This piece is the backbone of a low towing robot; places are in mm from the floor midway between the drive wheels, x right, y rearward, z up. A drive module bolts to each flank at x ±145 with M8 at (y, z) (−205, 92), (−112, 140), (115, 62) and (115, 140), its 60 mm motor reaching in at (0, 84) and swinging 10 mm up and down, its pivot pin's 16 mm head at (−227, 48); two coupling frames land at z 219 on M6 at x ±160, y −38, 6, 344 and 388; castor arms join the flanks at y ±330, and a cover's roof at z 197 needs support ahead of y −66. It carries 150 kg from above, a 240 by 180 mm battery and modules on M4 screws to a hole list, leaves a downward camera's view free ahead of y −367, clears the floor by 20 mm, and is needed 150 times a year.

Everything hangs on two flanks and a floor, so one bent U does the job: 3.04 mm mild steel, laser cut, six bends, then welded to its neighbours and powder coated. It is 290 mm wide over the flanks and 805 long, with its floor 28 mm up.

The flanks rise to z 219 under the coupling frames and turn outward to x ±175, which puts the M6 holes on flat lips. A second, lower pair of lips at z 194 leaves 3 mm under the roof for a foam pad. A 10 mm gap parts the two pairs, so each bends at its own height.

The motors pass through windows 94 by 90 mm. Above them 89 mm of flank remains. If that alone carried 1,500 N midway between the castors, it would see 1,500 × 660/4 over 2 × 3.04 × 89²/6, or 31 N/mm².

Holes of 18 mm clear the pivot heads, and 10.5 mm holes centre M8 weld nuts. A notch 250 mm wide in the floor's front edge frees the camera's view.

The part in CadQuery (millimetres):

```python
"""Tub."""

import math
import cadquery as cq

SIDES = (1, -1)
PLATE = 3.04
CLEAR = {3: 3.4, 4: 4.5, 5: 5.5, 6: 6.6, 8: 9}
CLINCH = {4: (5.4, 7.9, 2), 5: (6.4, 8.7, 2), 6: (8.7, 11, 4)}  # shank, body, height
WELD_NUT = (10.5, 14, 6.5)  # DIN 929 M8: hole, flats, height
SHELL_TOP = 200
SHELL_WALL = 3
SHELL_UNDER = SHELL_TOP - SHELL_WALL
DRAWER_AT = (120, -318)
DRAWER = (56, 22, 20)
DRAWER_GAP = 1
DRAWER_BLOCK = (80, 22, 10)
DRAWER_TOP = SHELL_UNDER - DRAWER_BLOCK[2]
DRAWER_FOOT = DRAWER_TOP - 2 * DRAWER[2] - DRAWER_GAP
DRAWER_BOLTS = 40
DRAWER_BOLT_Z = DRAWER_FOOT - 16
TUB_X, TUB_FOOT, TUB_FRONT, TUB_REAR, TUB_LIP = 145, 28, -380, 425, 175
NOSE_WALL = 165
NOTCH_WALL = 185
NOSE_FLANGE = (-285, -66)
PAD_GAP = 3
BULKHEAD_Y, CAMERA_NOTCH = -362, 250
WHEEL_D = 168
AXLE_Z = WHEEL_D / 2
ARM = 230
ARM_SLOPE = 9
PIVOT_Y, PIVOT_Z = -ARM * math.cos(math.radians(ARM_SLOPE)), AXLE_Z - ARM * math.sin(math.radians(ARM_SLOPE))
PIVOT_HOLE = 18
CARRIER_BOLTS = [(-205, 92), (-112, 140), (115, 62), (115, 140)]
WINDOW_Y, WINDOW_Z = (-52, 42), (40, 130)  # the motor swings here
PINS_Y = (-25, 375)
DECK_TOP = 240
DECK_POST = 15
FRAME_TOP = DECK_TOP - PLATE - DECK_POST
TUB_TOP = FRAME_TOP - PLATE
DECK_FLANGE = (PINS_Y[0] - 31, PINS_Y[1] + 31)
FRAME_BOLTS = [(x, y) for x in (-160, 160) for y in (-13, 31)]
THRUST_SCREWS = 16
TRAY_Y = -205
TRAY_MOUNTS = [(x, TRAY_Y + y) for x in (-115, 115) for y in (-130, 130)]
FUSE = ((112, 335), (26, 70, 24), (0, 56))
CONTACTORS, CONTACTOR = [(35, 330), (-40, 330)], ((44, 44, 48), (30, 0))
BUS = ((-108, 335), (26, 70, 22), (0, 56))
DRIVE_Y = -215
DRIVE_Z = 143
DRIVE_SCREWS = (56, 100)


def pair(dx, dy=0, about=(0, 0)):
    return [(about[0] + s * dx / 2, about[1] + s * dy / 2) for s in (-1, 1)]


def grid(dx, dy, about=(0, 0)):
    return [(about[0] + x * dx / 2, about[1] + y * dy / 2) for x in (-1, 1) for y in (-1, 1)]


def round_bends(body, corners, r):
    """Round the edges along y at the (x, z) corners, on both sides of the tub."""
    return (
        body.edges("|Y")
        .filter(lambda e: any(math.hypot(abs(e.Center().x) - x, e.Center().z - z) < 0.01 for x, z in corners))
        .fillet(r)
    )


def bent(front, rear, top, lip):
    """A length of bent sheet: floor and walls, with lips turned outwards if lip."""
    t = PLATE
    inside, outside = [(TUB_X - t, TUB_FOOT + t)], [(TUB_X, TUB_FOOT)]
    if lip:
        inside.append((TUB_X, top - t))
        outside.append((TUB_X - t, top))
        edge = [(TUB_X, top - t), (TUB_LIP, top - t), (TUB_LIP, top), (TUB_X - t, top)]
    else:
        edge = [(TUB_X, top), (TUB_X - t, top)]
    half = [(TUB_X, TUB_FOOT), *edge, (TUB_X - t, TUB_FOOT + t)]
    body = (
        cq.Workplane("XZ", origin=(0, front, 0))
        .polyline([*half, *((-x, z) for x, z in half[::-1])])
        .close()
        .extrude(front - rear)
    )
    return round_bends(round_bends(body, inside, t), outside, 2 * t)


DECK_BOLTS = [(s * x, pin + s * y) for s, pin in zip(SIDES, PINS_Y) for x, y in FRAME_BOLTS]
FLOOR_SCREWS = [*pair(*FUSE[2], FUSE[0]), *pair(*BUS[2], BUS[0]), *(p for c in CONTACTORS for p in pair(*CONTACTOR[1], c))]
WALL_SCREWS = grid(*DRIVE_SCREWS[::-1], (DRIVE_Y, DRIVE_Z))
DRAWER_WALL_SCREWS = pair(DRAWER_BOLTS, 0, (DRAWER_AT[1], DRAWER_BOLT_Z))
THRUST_FLOOR_SCREWS = [p for y in PINS_Y for p in pair(THRUST_SCREWS, 0, (0, y))]

t = PLATE
tub = (
    bent(TUB_FRONT, TUB_REAR, NOSE_WALL, False)
    .union(bent(NOSE_FLANGE[0], DECK_FLANGE[1], NOTCH_WALL, False))
    .union(bent(*NOSE_FLANGE, SHELL_UNDER - PAD_GAP, True))
    .union(bent(*DECK_FLANGE, TUB_TOP, True))
)

# the camera looks past the floor
tub = tub.cut(
    cq.Workplane("XY", origin=(0, TUB_FRONT, TUB_FOOT))
    .rect(CAMERA_NOTCH, 2 * (BULKHEAD_Y - TUB_FRONT - 5))
    .extrude(t)
    .edges("|Z")
    .fillet(5)
)

tub = tub.cut(
    cq.Workplane("YZ")
    .center(sum(WINDOW_Y) / 2, sum(WINDOW_Z) / 2)
    .rect(WINDOW_Y[1] - WINDOW_Y[0], WINDOW_Z[1] - WINDOW_Z[0])
    .extrude(TUB_X, both=True)
    .edges("|X")
    .fillet(6)
)
for places, d in (([(PIVOT_Y, PIVOT_Z)], PIVOT_HOLE), (CARRIER_BOLTS, WELD_NUT[0]), (WALL_SCREWS, CLEAR[4])):
    tub = tub.cut(cq.Workplane("YZ").pushPoints(places).circle(d / 2).extrude(TUB_X, both=True))

tub = tub.cut(
    cq.Workplane("XY", origin=(0, 0, TUB_FOOT))
    .pushPoints(TRAY_MOUNTS + FLOOR_SCREWS + THRUST_FLOOR_SCREWS)
    .circle(CLEAR[4] / 2)
    .extrude(t)
)
tub = tub.cut(
    cq.Workplane("YZ", origin=(TUB_X, 0, 0))
    .pushPoints(DRAWER_WALL_SCREWS)
    .circle(CLEAR[4] / 2)
    .extrude(-t)
)
tub = tub.cut(
    cq.Workplane("XY", origin=(0, 0, TUB_TOP))
    .pushPoints(DECK_BOLTS)
    .circle(CLINCH[6][0] / 2)
    .extrude(-t)
)

result = tub
```
